- Role: a servo's second gear shaft, standing over the motor. It takes 0.44 N·m from one wheel and drives the next.
- Datum: top face of the lower bush, z = 0.
- Bushes, both of 2.0 bore: z = −2.3 to 0 and z = 4.9 to 7.2.
- Driven wheel: 36 teeth, module 0.4, shift −0.5, 9.0 away, z = 1.85 to 4.65; the ratio is 4. Tangential force about 245 N before friction.
- Driving wheel: hat-shaped, fixed to this part for good before hardening. Its crown lies at z = 0.1 to 1.6, and its 7.6 bore hangs 5.05 deep round the lower bush.
- About 1,040 rpm, in grease.
- 10,000 a year.

Nine teeth of module 0.4 have a root of only 3.0 mm. A 2 mm bore would leave 0.5 mm of rim, so teeth and journals are one piece of 16MnCr5, turned from bar and hobbed. A shift of +0.5 thickens the small teeth.

The lowest 1.6 mm of the teeth is turned down to 4.0 mm. These stubs key the hat, which stops on the shoulder above them, and the pinion's end stands 0.1 mm out of the crown to run on the bush.

The two journals get different fits. After hardening, a grinding wheel can reach the upper one, so it is ground to 1.99 mm. The lower one is inside the hat by then. It is turned to 1.98 mm beforehand and kept free of the hard case, and the upper one is ground true to it. The price is 0.02 mm of play there in place of 0.01 mm.

The part in build123d (millimetres):

```python
"""Second pinion."""

import math
from build123d import *

LEAD_IN = 0.3
MESH_3 = (0.4, 9, 36, 0.5, -0.5)
PRESSURE_ANGLE, TOPPING, BACKLASH = 20, 0.05, 0.01  # the tips are turned down by this share of a module; each tooth is thinned by the backlash
GEAR_GAP = 0.25
FIRST_W, SECOND_W, THIRD_W, OUTPUT_W = 1, 1.3, 2.8, 5  # face widths
SECOND_STUB_D = 4
PINION_PROUD = 0.1
CROWN_T = 1.5
SHORT_BORE = 2
JOURNAL_PLAY = 0.01
JOURNAL_FILLET = 0.3
HAT_JOURNAL_PLAY = 0.02  # the second pinion's lower journal stands inside the hat: it is turned to size and takes no case
BUSH_L = 2.3
BUSH_PROUD = 0.2
JOURNAL_L = BUSH_L - PINION_PROUD
FIRST_Z = BUSH_PROUD
SECOND_Z = FIRST_Z + FIRST_W + GEAR_GAP
OUTPUT_Z = SECOND_Z + SECOND_W + GEAR_GAP
THIRD_Z = OUTPUT_Z + OUTPUT_W + GEAR_GAP
PINION_TOP = THIRD_Z + THIRD_W + PINION_PROUD
HAT_H = THIRD_Z - GEAR_GAP - SECOND_Z
SECOND_PINION_Z = SECOND_Z + HAT_H - CROWN_T - PINION_PROUD
SECOND_PINION_L = PINION_TOP - SECOND_PINION_Z


def polar(radius, angle):
    return radius * math.cos(math.radians(angle)), radius * math.sin(math.radians(angle))


def level(z):
    return Plane.XY.offset(z)


def facing_down(x, z):
    return Plane((x, 0, z), x_dir=(1, 0, 0), z_dir=(0, 0, -1))


def pinion_of(mesh):
    """Module, teeth and shift."""
    return mesh[0], mesh[1], mesh[3]


def tip_d(module, teeth, shift):
    return module * (teeth + 2 + 2 * shift - 2 * TOPPING)


def root_d(module, teeth, shift):
    return module * (teeth - 2.5 + 2 * shift)


def gear_outline(module, teeth, shift, tip=None, root=None):
    """Involute teeth with round roots, the first one on +X."""
    tip_r, root_r = (tip or tip_d(module, teeth, shift)) / 2, (root or root_d(module, teeth, shift)) / 2
    alpha, pitch_r, step = math.radians(PRESSURE_ANGLE), module * teeth / 2, 360 / teeth
    base_r = pitch_r * math.cos(alpha)
    thickness = module * (math.pi / 2 + 2 * shift * math.tan(alpha)) - BACKLASH

    def half_angle(radius):
        roll = math.acos(min(base_r / radius, 1))
        return math.degrees(thickness / (2 * pitch_r) + math.tan(alpha) - alpha - math.tan(roll) + roll)

    foot_r = root_r + 0.3 * module
    radii = [foot_r + (tip_r - foot_r) * k / 4 for k in range(5)]
    rising, falling = [polar(r, -half_angle(r)) for r in radii], [polar(r, half_angle(r)) for r in reversed(radii)]
    with BuildLine() as tooth:
        Spline(rising)
        ThreePointArc(rising[-1], (tip_r, 0), falling[0])
        Spline(falling)
        ThreePointArc(falling[-1], polar(root_r, step / 2), polar(foot_r, step - half_angle(foot_r)))
    with BuildSketch() as sketch:
        make_face([edge.rotate(Axis.Z, k * step) for k in range(teeth) for edge in tooth.edges()])
    return sketch.sketch


def stub_teeth(mesh, length, stub_d, stub_l, stub_up=False):
    """A pinion's teeth, turned down at one end, where the wheel sits"""
    end, inward = (length, -1) if stub_up else (0, 1)
    with BuildPart() as pinion:
        extrude(gear_outline(*pinion_of(mesh)), length)
        with BuildSketch(Plane.XZ):
            Polygon((stub_d / 2 - LEAD_IN, end), (stub_d / 2, end + inward * LEAD_IN), (stub_d / 2, end + inward * stub_l),
                    (stub_d, end + inward * stub_l), (stub_d, end), align=None)
        revolve(mode=Mode.SUBTRACT)
    return pinion.part


def journal(bore, length, play=JOURNAL_PLAY):
    """A shaft end for that bore, filleted into a shoulder at the origin, toward +Z"""
    radius = (bore - play) / 2
    with BuildPart() as end:
        with BuildSketch(Plane.XZ):
            with BuildLine():
                Polyline((radius + JOURNAL_FILLET, 0), (0, 0), (0, length), (radius - LEAD_IN, length), (radius, length - LEAD_IN), (radius, JOURNAL_FILLET))
                TangentArc((radius, JOURNAL_FILLET), (radius + JOURNAL_FILLET, 0), tangent=(0, -1))
            make_face()
        revolve()
    return end.part


with BuildPart() as pinion:
    add(stub_teeth(MESH_3, SECOND_PINION_L, SECOND_STUB_D, CROWN_T + PINION_PROUD))
    for shoulder, play in ((facing_down(0, 0), HAT_JOURNAL_PLAY), (level(SECOND_PINION_L), JOURNAL_PLAY)):
        with Locations(shoulder):
            add(journal(SHORT_BORE, JOURNAL_L, play))

result = pinion.part
```
